On the elbow of a welding robot, one removable piece has to hold the forearm's drive pinion and its motor, so that the pinion can be built up on the bench. Heights are from its joint with the elbow, positions from the point on that joint that lies straight out from the forearm's axis. The pinion's axis is at (0, 25) and runs in two bearings, 17 × 35 × 10 mm, at heights 1 to 11 and 17 to 27. Its 102 mm wheel turns 2 mm below the joint, in an oil-filled opening of the elbow that the carrier closes; this is 53 mm in radius round the pinion's axis and 16 mm round the motor's. The motor, 60 mm square with a 50 mm pilot and four M5 on a 70 mm circle, stands on the outside at (21.5, -31); its gear is 22 mm across. Four M5 at (48, 82), (-30, 80), (-52, -10) and (-34, -52) hold the carrier, and 6 mm dowels at (10, 85) and (-42, -32) place it. A plastic cover needs M4 threads at (-50, 45) and (50, 58). Thrust peaks at 1.7 kN. Make 2,000 a year.

Gear mesh depends on two distances: pinion to motor, and pinion to elbow. One casting fixes the first and two dowels the second; their holes are held to 0.02 mm in position.

A356 in sand suits a flat plate with one tall boss, at 2,000 a year. The plate is 10 mm thick. The boss rises to 40 mm round the pinion's axis, which gives room for the outer bearing and a sealing cap above it. The bearing centres are 16 mm apart.

The inner bearing's seat is bored from the joint side and the outer one's from the top, with a 30 mm way between them. Both are 0.02 mm under the bearing's size, so they stay tight when the aluminium warms.

The motor's pilot is a 4 mm deep bore, and a 24 mm hole beneath it lets the 22 mm gear through. Walls have 1.5° of draft, and the joint face, the boss's end and the motor's seat 3 mm of stock. Left as cast, the motor's seat would be too rough for the gear mesh and for holding oil: 0.5 mm out of flat across the 60 mm flange leans the motor's gear by 0.08 mm over its 10 mm width. So it is milled flat at the plate's 10 mm height, to 1 mm beyond the flange all round, which leaves 1.5 mm to the boss's foot. The finished carrier is painted, with its milled faces and its bores masked.

CAD program (build123d, mm):

```python
"""J4 carrier."""

from collections import namedtuple
from math import acos, atan2, copysign, cos, dist, radians, sin, sqrt, tan, tau
from build123d import *
from build123d import draft as taper

PITCH = {3: 0.5, 4: 0.7, 5: 0.8, 6: 1, 8: 1.25, 10: 1.5, 12: 1.75, 16: 2}  # ISO 261
CLEAR = {3: 3.4, 4: 4.5, 5: 5.5, 6: 6.6, 8: 9, 10: 11, 16: 18}  # ISO 273
LEAD_IN = 0.5
PRESS = 0.02
DRILL_POINT = 140
DRAFT = 1.5
STOCK = 3
Hypoid = namedtuple("Hypoid", "starts teeth hand inside outside offset height lead tip root floor top deep cutter")
Motor = namedtuple("Motor", "square flange length brake cap encoder pilot holes screw shaft reach gear")
Spur = namedtuple("Spur", "module small large width")
SMALL_MOTOR = Motor(60, 6, 50, 22, 20, 52, 50, 70, 5, 8, 22, 10)  # 0.4 kW, 0.65 N m
J4_SET = Hypoid(3, 39, -1, 126, 152, 25, 9, 23.4, 22, 13.2, 2, 2, 2.7, 2.5)
J4_SPUR = Spur(1, 20, 100, 10)
CARRIER_BEARING = (17, 35, 10)
CARRIER_T = 10
CARRIER_BOSS = 40
J4_MOTOR_BACK = 21.5


def polar(r, angle, at=(0, 0)):
    return at[0] + r * cos(radians(angle)), at[1] + r * sin(radians(angle))


def bolt_circle(d, count, first=0, at=(0, 0)):
    return [polar(d / 2, first + 360 * k / count, at) for k in range(count)]


def corners(*points):
    """The outline of a polygon whose corners (x, y, radius) are rounded."""
    out = []
    for a, b, c in zip(points[-1:] + points[:-1], points, points[1:] + points[:1]):
        u, v = Vector(a[0] - b[0], a[1] - b[1]).normalized(), Vector(c[0] - b[0], c[1] - b[1]).normalized()
        r, turn = b[2] if len(b) > 2 else 0, v.cross(u).Z
        centre = Vector(b[0], b[1]) + (u + v) * (r / abs(turn))
        out.append((centre.X, centre.Y, copysign(r, turn)))
    return out


def grown(outline, by):
    return [(x, y, r + by) for x, y, r in outline]


def tangents(outline):
    """For each circle of an outline: where its arc starts, its middle, where it ends, its radius and its angle."""
    normals = [atan2(b[1] - a[1], b[0] - a[0]) - acos((a[2] - b[2]) / dist(a[:2], b[:2])) for a, b in zip(outline, outline[1:] + outline[:1])]
    arcs = []
    for (x, y, r), first, last in zip(outline, normals[-1:] + normals[:-1], normals):
        turn = (last - first) % tau if r > 0 else -((first - last) % tau)
        arcs.append((*[(x + r * cos(first + turn * t), y + r * sin(first + turn * t)) for t in (0, 0.5, 1)], r, turn))
    return arcs


def sketch(outline, plane=Plane.XY, z=0):
    with BuildSketch(plane.offset(z)) as drawn:
        if len(outline) == 1:
            with Locations(outline[0][:2]):
                Circle(outline[0][2])
        else:
            arcs = tangents(outline)
            with BuildLine():
                for (start, middle, end, r, _), following in zip(arcs, arcs[1:] + arcs[:1]):
                    if r:
                        ThreePointArc(start, middle, end)
                    Line(end, following[0])
            make_face()
    return drawn.sketch


def pad(outline, z0, z1, plane=Plane.XY, draft=0, edge=0):
    """The outline extruded from z0 to z1, where it is smaller by its draft and has a rounded edge."""
    way = plane.z_dir * copysign(1, z1 - z0)
    with BuildPart() as p:
        extrude(sketch(outline, plane, z0), abs(z1 - z0), dir=way)
        if draft:
            taper([f for f in p.faces() if abs(f.normal_at().dot(way)) < 0.5], Plane(plane.offset(z0).origin, z_dir=way), draft)
        if edge:
            fillet(p.faces().sort_by(Axis((0, 0, 0), way))[-1].edges(), edge)
    return p.part


def chamfered(profile):
    """The points (radius, z) of a turned profile that is given as (diameter, z, chamfer)."""
    points, out = [Vector(p[0] / 2, p[1]) for p in profile], []
    for k, (p, here) in enumerate(zip(profile, points)):
        near = (points[k - 1], points[(k + 1) % len(points)])
        out += [here + (q - here).normalized() * p[2] for q in near] if len(p) > 2 and p[2] else [here]
    return [(q.X, q.Y) for q in out]


def turned(profile, plane=Plane.XY):
    with BuildPart() as p:
        with BuildSketch(Plane(plane.origin, plane.x_dir, -plane.y_dir)):
            Polygon(*chamfered(profile), align=None)
        revolve(axis=Axis(plane.origin, plane.z_dir))
    return p.part


def ring(bore, outside, z0, z1, edge=0):
    return [(bore, z0, edge * bool(bore)), (outside, z0, edge), (outside, z1, edge), (bore, z1, edge * bool(bore))]


Feature = namedtuple("Feature", "kind name where size depth top more")


def faced(name, outline, top=0, stock=4, tool=0):
    return Feature("face", name, outline, tool, stock, top - stock, None)


def seat(name, d, depth, top=0, at=(0, 0), cored=0, lead=LEAD_IN):
    return Feature("seat", name, [at], d, depth, top, (cored, lead))


def drilled(name, d, depth, points, top=0):
    return Feature("drill", name, points, d, depth, top, None)


def sunk(name, d, depth, points, top=0):
    return Feature("sink", name, points, d, depth, top, None)


def reamed(name, d, depth, points, top=0, past=1):
    return Feature("ream", name, points, d, depth, top, (d - 0.2, depth + past))


def tapped(name, m, depth, points, top=0):
    return Feature("tap", name, points, m, depth, top, (round(m - PITCH[m] + 0.01, 1), depth + 2 * PITCH[m]))


def cutters(plane, f):
    """What one feature takes away."""
    if f.kind in ("face", "pocket"):
        return [pad(f.where, -f.top - f.depth, -f.top, plane)]
    d, z = f.size, -f.depth
    point = lambda across: across / 2 * tan(radians(90 - DRILL_POINT / 2))
    if f.kind == "seat" and f.more[1]:
        profile = [(0, z), (d, z), (d, -f.more[1]), (d + 2 * f.more[1], 0), (0, 0)]
    elif f.kind in ("tap", "ream"):
        core, deep = f.more
        profile = [(0, -deep - point(core)), (core, -deep), (core, z), (d, z), (d, 0), (0, 0)]
    elif f.kind == "groove":
        profile = ring(f.more, d, z, 0)
    elif f.kind == "cone":
        profile = [(0, z), (d, 0), (0, 0)]
    else:
        profile = [(0, z - point(d) * (f.kind == "drill")), (d, z), (d, 0), (0, 0)]
    tool = turned(profile)
    return [tool.moved(plane.location * Pos(x, y, -f.top)) for x, y in f.where]


def machine(*sides):
    """Cuts the features of each side from the part that is being built."""
    for plane, features in sides:
        for f in features:
            add(cutters(plane, f), mode=Mode.SUBTRACT, clean=False)


def top(z, x=0, y=0):
    return Plane((x, y, z), (1, 0, 0), (0, 0, 1))


def behind(plane, by=0):
    """The same plane seen from its other side; points on it are flipped."""
    return Plane(plane.offset(by).origin, -plane.x_dir, -plane.z_dir)


def flipped(points):
    return [(-p[0], *p[1:]) for p in reversed(points)]


def centres(pair):
    return pair.module * (pair.small + pair.large) / 2


def other_leg(length, leg):
    return sqrt(length ** 2 - leg ** 2)


def motor_holes(motor, at=(0, 0)):
    return bolt_circle(motor.holes, 4, 45, at)


J4_PINION_AT = (0, J4_SET.offset)
J4_MOTOR_AT = (J4_MOTOR_BACK, J4_SET.offset - other_leg(centres(J4_SPUR), J4_MOTOR_BACK))
CARRIER_CORNERS = [(60, 96), (-36, 94), (-62, 62), (-62, -30), (-30, -70), (60, -72)]
CARRIER_OUTLINE = corners(*[(*p, 7) for p in CARRIER_CORNERS])
J4_MOTOR_SEAT = corners(*[(*p, SMALL_MOTOR.screw) for p in bolt_circle(SMALL_MOTOR.square * sqrt(2), 4, 45, J4_MOTOR_AT)])  # under the motor's flange: milled, and masked from paint
CARRIER_SCREWS, CARRIER_DOWELS, J4_COVER_SCREWS = [(48, 82), (-30, 80), (-52, -10), (-34, -52)], [(10, 85), (-42, -32)], [(-50, 45), (50, 58)]
CARRIER_SIDES = [
    (behind(top(0)), [faced("joint face", flipped(grown(CARRIER_OUTLINE, 2))), seat("inner bearing seat", CARRIER_BEARING[1] - PRESS, 11, at=J4_PINION_AT), sunk("shaft way", 30, 8, [J4_PINION_AT], 10),
                      drilled("screw holes", CLEAR[5], 15, flipped(CARRIER_SCREWS)), reamed("dowel holes", 6, 14, flipped(CARRIER_DOWELS))]),
    (top(CARRIER_T), [faced("boss", [(*J4_PINION_AT, 25)], CARRIER_T - CARRIER_BOSS), seat("outer bearing seat", CARRIER_BEARING[1] - PRESS, CARRIER_BOSS - 17, CARRIER_T - CARRIER_BOSS, J4_PINION_AT), faced("motor seat", grown(J4_MOTOR_SEAT, 1)), seat("motor pilot", SMALL_MOTOR.pilot, 4, at=J4_MOTOR_AT), sunk("gear hole", 24, 8, [J4_MOTOR_AT], 3),
                      tapped("motor threads", 5, 12, motor_holes(SMALL_MOTOR, J4_MOTOR_AT)), tapped("cover threads", 4, 7, J4_COVER_SCREWS)])]


def carrier_casting():
    with BuildPart() as p:
        add(pad(CARRIER_OUTLINE, -STOCK, CARRIER_T, draft=DRAFT))
        add(pad([(*J4_PINION_AT, 23.5)], CARRIER_T, CARRIER_BOSS + STOCK, draft=DRAFT))
        add(pad(J4_MOTOR_SEAT, CARRIER_T, CARRIER_T + STOCK, draft=DRAFT))
    return p.part


outside = carrier_casting()
rooms = []
sides = CARRIER_SIDES

with BuildPart() as p:
    add(outside)
    for room in rooms:
        add(room, mode=Mode.SUBTRACT)
    machine(*sides)

result = p.part
```
